Weld spatter, dust and drips must stay out of a bearing housing on a tilting machine, at the joint between the housing and its flat steel cover. The housing's machined end face is a ring, 288 mm outside and 260 inside, standing upright. The cover is a 3 mm disc of 288 mm, held by six M5 button screws on a 274 mm circle, the first at 30° from the top. There is no pressure, only the odd smear of grease from within. The cover comes off for service, and the seal should survive being refitted. 200 a year are wanted.

The screws are far apart, 137 mm from one to the next, and the cover is thin, so the seal has to be soft enough to close without much force. I use nitrile sheet, which stands grease, 1.5 mm thick. Squeezing it to 1.25 mm takes up a sixth of its thickness, enough for a splash seal and little enough that it comes back for another use.

It covers the whole land, 288 mm outside and 260 inside, so the cover is supported right to its rim and nothing hangs into the housing. Six holes of 5.5 mm lie in the middle of the 14 mm width and leave 4.25 mm of rubber on each side. It is cut flat from sheet on the laser; 200 a year don't call for a die.

The part in CadQuery (millimetres):

```python
"""Idler gasket, lying flat; +X points to the top of the housing."""

import cadquery as cq

CLEAR = {4: 4.5, 5: 5.5, 6: 6.6, 8: 9, 10: 11, 12: 13.5}
HOUSING_D = 288
IDLER_CHAMBER_D = 260
IDLER_COVER_PCD = 274
IDLER_COVER_SCREWS = 6
GASKET_T = 1.5


result = (
    cq.Workplane("XY")
    .circle(HOUSING_D / 2)
    .circle(IDLER_CHAMBER_D / 2)
    .polarArray(IDLER_COVER_PCD / 2, 30, 360, IDLER_COVER_SCREWS)
    .circle(CLEAR[5] / 2)
    .extrude(GASKET_T)
)
```
